This part hangs an immersion coolant pump from a tank lid, carries the motor and brings the coolant up. Datum: lid's top face on the shaft axis, z up; angles anticlockwise from +x, seen from above.

- Lid: opening for a 130 mm boss, which everything below must pass; four M8 bolts on a 160 mm circle at 45°.
- z −160: volute cover, 126 mm, with three M5 screws at 30°, 150° and 270° and a 3 mm key pin at 135°, all on a 114 mm circle. It delivers upward at 180°, 41 to 56 mm out. Coolant enters from above, round the 16 mm shaft.
- z 49 to 61: bearing, 40 mm outside, under two tabs with M4 screws at x ±36.5. A 26 mm circlip turns below it.
- z 61: motor housing, bore 126 mm, outside 140 mm, M8 bolts at y ±82, tightened to 5 N m at most, as its ears stand 8 mm clear of this part's.
- Outlet 1/2-14 NPT toward −x, above the lid.
- A 21 mm rubber ring comes up the shaft to z 25.5.
- Loads: 200 N upward, 0.96 bar; coolant splashes from below.
- 3,000 a year.

Chamber roof, flange and bearing seat must stay true to one another, and a passage must join them, so I make them one grey iron casting. It is sand cast on its side, parted through both legs, with a core for the waterway and one for the motor seat. The plates have 1.2° of draft.

One leg is the riser. Its 23 mm bore starts as an oval mouth where the volute delivers, and keeps about 5 mm of wall. A solid strut opposite completes the frame, and the open sides let splash fall back.

The 29 mm inlet leaves 6.5 mm round the shaft. The flange hole is 22 mm, just enough for the 21 mm ring; above the ring the hole narrows to 18 mm to keep mist from the bearing.

The bearing sits 11.85 mm deep on a floor, with its ring 0.15 mm above the hub, so the tabs clamp it against the 200 N. A turned spigot centres the housing.

CAD program (CadQuery, mm):

```python
"""Column. Here z 0 is the foot of the volute cover; the brief's z 0, the lid's top face, is at FLANGE_Z, 185 higher."""

import cadquery as cq
from math import cos, radians, sin, tan

SLOPE = tan(radians(1.2))  # draft of the column's plates
FILLET = 3
PLAY = 0.04
JOINT_Z = 25  # volute cover to column
ROOF_Z = 34
BOSS_Z = 181.5  # centring boss under the flange
FLANGE_Z = 185
FLANGE_TOP = 193
SEAT_Z = 223.5
MOTOR_Z = 246  # column to motor housing
CHAMBER_D = 126
COVER_PCD = 114
COVER_SCREWS = (30, 150, 270)
KEY_ANGLE = 135  # a pin on the screws' circle lets the cover seat one way only
KEY = (3, 8)
KEY_DEPTH = 5.5
INLET_D = 29
RISER_NOSE = -26
RISER = (-62, -53, 37)  # back, heel, width
RISER_HEAD = (-76, -70, 50)  # the same over the flange, before the seat's round trims it
STRUT = (39, 6.5, 12)  # x and half axes
POST = (56.5, 6.5, 12)
FLANGE_D = 185
FLANGE_W = 167
FLANGE_CORNER = 33.5  # degrees from the middle of a side to its corner
FLANGE_PCD = 160
FLANGE_HOLE = 9
FLANGE_BORE = 22
BOSS_D = 130
OUTLET_X = -82.5
OUTLET_Z = 214
OUTLET_W = 40
OUTLET_D = 21.22  # 1/2-14 NPT (ASME B1.20.1): major diameter at the mouth
OUTLET_TAPER = 1 / 16
MOTOR_D = 140
EAR_TIP = 92
EAR_W = (35, 26)  # at the root and at the tip
EAR_BOLT_Y = 82
COLUMN_EAR = (232, 241)
RISER_X = -44
RISER_BORE = 23
MOUTH = (-48.5, 7.5, 12)  # the riser's oval mouth outside the vane tips: x and half axes
OUTLET_DEPTH = 25.1  # to the taper tap's tip; a nipple needs 13.6 of full thread
OUTLET_BORE = 18.26  # 23/32 in
SPIGOT = (126, 4)
DISH_D = 114
DISH_Z = 231
HUB_D = 54
SEAT_BORE = 18
CLIP_ROOM = (30, 3.5)
LOWER = (17, 40, 12, 24.4)  # 6203, held both ways
POCKET_PLAY = 0.015
NIP = 0.15  # the lower outer ring stands over its hub, so that the tabs clamp it
TAB = (27, 14, 3)
TAB_SCREW_X = 36.5
TAB_THREAD = 10


def polar(r, angle):
    return r * cos(radians(angle)), r * sin(radians(angle))


COVER_HOLES = [polar(COVER_PCD / 2, a) for a in COVER_SCREWS]
KEY_AT = polar(COVER_PCD / 2, KEY_ANGLE)


def level(z):
    """A horizontal workplane at a height."""
    return cq.Workplane("XY", origin=(0, 0, z))


def turned(*points):
    """A solid of revolution about Z, from points of radius and height."""
    return cq.Workplane("XZ").polyline(points).close().revolve(360, (0, 0, 0), (0, 1, 0))


def slab(z0, z1, reach=100):
    """A plate of the column, thickest on the parting plane y = 0."""
    fall = reach * SLOPE
    return (
        cq.Workplane("YZ", origin=(-reach, 0, 0))
        .polyline([(0, z0), (reach, z0 + fall), (reach, z1 - fall), (0, z1), (-reach, z1 - fall), (-reach, z0 + fall)])
        .close()
        .extrude(2 * reach)
    )


def ears():
    root = MOTOR_D / 2 - 6
    return (
        level(COLUMN_EAR[0] - 5)
        .polyline([(EAR_W[0] / 2, root), (EAR_W[1] / 2, EAR_TIP), (-EAR_W[1] / 2, EAR_TIP), (-EAR_W[0] / 2, root)])
        .close()
        .extrude(20)
        .edges("|Z and >Y")
        .fillet(FILLET)
        .mirror("XZ", union=True)
        .intersect(slab(COLUMN_EAR[0] - EAR_BOLT_Y * SLOPE, COLUMN_EAR[1] + EAR_BOLT_Y * SLOPE))
        .edges()
        .filter(lambda e: e.BoundingBox().zlen < 1)
        .fillet(1.5)
    )


def flange():
    r = FLANGE_D / 2
    outline = level(FLANGE_Z).moveTo(*polar(r, -FLANGE_CORNER))
    for a in range(0, 360, 90):
        outline = outline.threePointArc(polar(FLANGE_W / 2, a), polar(r, a + FLANGE_CORNER))
        outline = outline.threePointArc(polar(r, a + 45), polar(r, a + 90 - FLANGE_CORNER))
    return outline.close().extrude(10).intersect(slab(BOSS_Z, FLANGE_TOP))


def riser_section(back, heel, width):
    """A rounded back, two flanks and a nose toward the shaft."""
    x, y = RISER_NOSE - 14.5, 16
    outline = (
        cq.Workplane("XY")
        .moveTo(heel, width / 2)
        .threePointArc((back, 0), (heel, -width / 2))
        .lineTo(x, -y)
        .threePointArc((RISER_NOSE, 0), (x, y))
        .close()
    )
    return cq.Sketch().face(outline.val()).vertices("<X").fillet(4)


def column_body():
    """Roof, flange and motor seat on their legs, without passages and holes."""
    r, seat, spigot = CHAMBER_D / 2, MOTOR_D / 2, (SPIGOT[0] - PLAY) / 2
    p = slab(JOINT_Z - 5, ROOF_Z).union(slab(BOSS_Z, FLANGE_TOP)).union(slab(SEAT_Z, MOTOR_Z + 10))
    for z0, z1, riser, (x, *axes) in ((JOINT_Z, FLANGE_Z, RISER, STRUT), (FLANGE_Z + 2, MOTOR_Z, RISER_HEAD, POST)):
        p = p.union(level(z0).placeSketch(riser_section(*riser)).extrude(z1 - z0))
        p = p.union(level(z0).moveTo(x, 0).ellipse(*axes).extrude(z1 - z0))
    p = p.edges().filter(lambda e: e.BoundingBox().zlen < 1 and e.BoundingBox().DiagonalLength < 80).fillet(FILLET)
    p = p.intersect(
        turned((0, JOINT_Z), (r, JOINT_Z), (r, ROOF_Z - 3), (r - 0.8, ROOF_Z - 1.5), (r - 0.8, BOSS_Z - 5), (BOSS_D / 2, BOSS_Z - 5), (BOSS_D / 2, FLANGE_Z), (seat, FLANGE_Z),
               (seat, MOTOR_Z), (spigot, MOTOR_Z), (spigot, MOTOR_Z + SPIGOT[1] - 0.5), (spigot - 0.5, MOTOR_Z + SPIGOT[1]), (0, MOTOR_Z + SPIGOT[1]))
    )

    # ears, rounded into the seat
    low, high = COLUMN_EAR[0] - 4, COLUMN_EAR[1] + 3
    roots = cq.selectors.BoxSelector((-20, seat - 10, low), (20, seat + 2, high)) + cq.selectors.BoxSelector(
        (-20, -seat - 2, low), (20, -seat + 10, high)
    )
    p = p.union(ears()).edges(roots).fillet(2)

    # outlet boss, rounded into the riser's head
    w = OUTLET_W / 2
    boss = (
        cq.Workplane("YZ", origin=(OUTLET_X, 0, 0))
        .moveTo(-w, FLANGE_Z)
        .lineTo(w, FLANGE_Z)
        .lineTo(w, OUTLET_Z)
        .threePointArc((0, OUTLET_Z + w), (-w, OUTLET_Z))
        .close()
        .extrude(w)
        .faces("<X")
        .edges("not <Z")
        .fillet(FILLET)
    )
    root = cq.selectors.BoxSelector((-seat - 2, -w - 1, FLANGE_TOP), (-seat + 4, w + 1, MOTOR_Z))
    p = p.union(boss).edges(root).fillet(FILLET)

    return p.union(flange())


def waterway():
    """The cored passage from the volute, up the riser and out of the outlet."""
    x, *axes = MOUTH
    return (
        level(ROOF_Z)
        .moveTo(x, 0)
        .ellipse(*axes)
        .workplane(offset=25)
        .moveTo(RISER_X, 0)
        .circle(RISER_BORE / 2)
        .loft()
        .union(level(ROOF_Z).moveTo(x, 0).ellipse(*axes).extrude(JOINT_Z - ROOF_Z))
        .union(level(ROOF_Z + 25).moveTo(RISER_X, 0).circle(RISER_BORE / 2).extrude(OUTLET_Z - ROOF_Z - 25))
        .union(cq.Workplane("XY", origin=(RISER_X, 0, OUTLET_Z)).sphere(RISER_BORE / 2))
        .union(
            cq.Workplane("YZ", origin=(RISER_X, 0, OUTLET_Z)).circle(OUTLET_BORE / 2 - 1.5).extrude(OUTLET_X - RISER_X)
        )
    )


def dish():
    """The cored room round the lower bearing's hub."""
    hub_top, top = MOTOR_Z - NIP, MOTOR_Z + SPIGOT[1]
    hub = (
        level(DISH_Z)
        .circle(HUB_D / 2)
        .extrude(hub_top - DISH_Z)
        .union(level(DISH_Z).slot2D(2 * TAB_SCREW_X + TAB[1], TAB[1]).extrude(hub_top - DISH_Z))
        .edges("|Z")
        .filter(lambda e: abs(e.Center().x) < HUB_D / 2)
        .fillet(5)
    )
    return (
        level(DISH_Z)
        .circle(DISH_D / 2)
        .extrude(hub_top - DISH_Z)
        .cut(hub)
        .faces("<Z")
        .edges()
        .fillet(FILLET)
        .union(level(hub_top).circle(DISH_D / 2).extrude(top - hub_top))
    )


p = column_body().cut(waterway()).cut(dish())

# roof
p = p.copyWorkplane(level(ROOF_Z + 2)).hole(INLET_D, 12)
p = p.copyWorkplane(level(ROOF_Z + 2)).pushPoints(COVER_HOLES).hole(5, 12)  # M5
p = p.cut(level(JOINT_Z).moveTo(*KEY_AT).circle(KEY[0] / 2).extrude(KEY_DEPTH))

# flange
p = p.copyWorkplane(level(FLANGE_TOP + 2)).hole(FLANGE_BORE, 15)
p = p.copyWorkplane(level(FLANGE_TOP + 2)).polarArray(FLANGE_PCD / 2, 45, 360, 4).hole(FLANGE_HOLE, 15)

# motor seat
for d, depth in ((LOWER[1] + POCKET_PLAY, LOWER[2]), (CLIP_ROOM[0], LOWER[2] + CLIP_ROOM[1]), (SEAT_BORE, 25)):
    p = p.copyWorkplane(level(MOTOR_Z)).hole(d, depth)
p = p.copyWorkplane(level(MOTOR_Z)).pushPoints([(-TAB_SCREW_X, 0), (TAB_SCREW_X, 0)]).hole(4, TAB_THREAD)  # M4
p = p.copyWorkplane(level(MOTOR_Z)).pushPoints([(0, -EAR_BOLT_Y), (0, EAR_BOLT_Y)]).hole(8, 20)  # M8

# outlet: the flange is faced off flush with the boss, then bored and tapped
outlet = cq.Workplane("YZ", origin=(OUTLET_X, 0, OUTLET_Z))
p = p.cut(outlet.rect(200, 100).extrude(-20))
p = p.cut(
    cq.Solid.makeCone(
        OUTLET_D / 2,
        (OUTLET_D - OUTLET_TAPER * OUTLET_DEPTH) / 2,
        OUTLET_DEPTH,
        cq.Vector(OUTLET_X, 0, OUTLET_Z),
        cq.Vector(1, 0, 0),
    )
)
p = p.cut(cq.Workplane("YZ", origin=(OUTLET_X, 0, OUTLET_Z)).circle(OUTLET_BORE / 2).extrude(RISER_X - OUTLET_X))

result = p
```
